Forty a year, two per robot: the pivot pin on which a front wheel's knuckle steers. It stands in a yoke with two 6 mm ears whose inner faces are 77 mm apart. The upper ear is bored 16 mm, the lower one 12 mm. Datum is the lower ear's top face.

The knuckle has two sintered bushes of 16 mm bore, centred at 9 and 69 mm, and swings up to 29.3°. It needs to keep its 1 mm of end play, so the ears must not be drawn together. Bumps and kerbs load each bush sideways with up to 1.8 kN. The lower ear's underside is 120 mm above the road, and nothing may hang below 90 mm. The pin goes in from above, must come out for new bushes, and sits in splash.

End play decides the shape. If head and nut clamped both ears, the yoke would close on the knuckle. So the shank has a shoulder that seats on the lower ear, and an M12 lock nut clamps that ear alone. The shank is 83.5 mm long, which leaves the head 0.5 mm clear of the upper ear.

The shank runs at 15.95 mm in the bushes. A bush's load acts at most 12 mm from the middle of its ear: 1.8 kN × 12 mm = 22 N m, or 54 MPa. The weakest section is the M12 thread's core at the shoulder, where at most 1.8 kN × 9 mm = 16 N m gives about 170 MPa, besides the nut's pull. C45 carries both and gives a good running surface. The threaded end is 23 mm long, enough for ear and nut, and ends 103 mm above the road.

I turn it from hexagon bar, so the 22 mm head needs no milling. It is zinc plated, with the running surface masked.

The model, in OpenSCAD:

```openscad
// Kingpin.

$fn = 96;
eps = 0.01;

KINGPIN_D = 16;
KINGPIN_THREAD = 12;
KINGPIN_HEAD = 22;
KINGPIN_HEAD_H = 7;
KINGPIN_TAIL = 23;
KNUCKLE_L = 70;
BUSH_FLANGE_T = 3;
YOKE_T = 6;
YOKE_PLAY = 1;
YOKE_HALF = KNUCKLE_L / 2 + BUSH_FLANGE_T + YOKE_PLAY / 2 + YOKE_T;

KINGPIN_RUN = KINGPIN_D - 0.05;
KINGPIN_SHANK = 2 * YOKE_HALF - YOKE_T + 0.5;  // its shoulder seats on the lower ear, its head stands just clear
KINGPIN_PROFILE = [
    [KINGPIN_THREAD / 2 - 1.2, -KINGPIN_TAIL],
    [KINGPIN_THREAD / 2, 1.2 - KINGPIN_TAIL],
    [KINGPIN_THREAD / 2, 0],
    [KINGPIN_RUN / 2 - 0.5, 0],
    [KINGPIN_RUN / 2, 0.5],
    [KINGPIN_RUN / 2, KINGPIN_SHANK + eps]  // runs into the head
];

// A body of revolution about z, from corners [radius, z].
module turned(profile) {
    rotate_extrude()
        polygon(profile);
}

module hexagon(flats, height) {
    cylinder(r = flats / 2 / cos(30), h = height, $fn = 6);
}

module head() {
    intersection() {
        hexagon(KINGPIN_HEAD, KINGPIN_HEAD_H);
        // takes the corners off the head
        cylinder(r1 = KINGPIN_HEAD / 2 - 0.5 + KINGPIN_HEAD_H, r2 = KINGPIN_HEAD / 2 - 0.5, h = KINGPIN_HEAD_H);
    }
}

union() {
    turned(concat([[0, -KINGPIN_TAIL]], KINGPIN_PROFILE, [[0, KINGPIN_SHANK + eps]]));
    translate([0, 0, KINGPIN_SHANK])
        head();
}
```
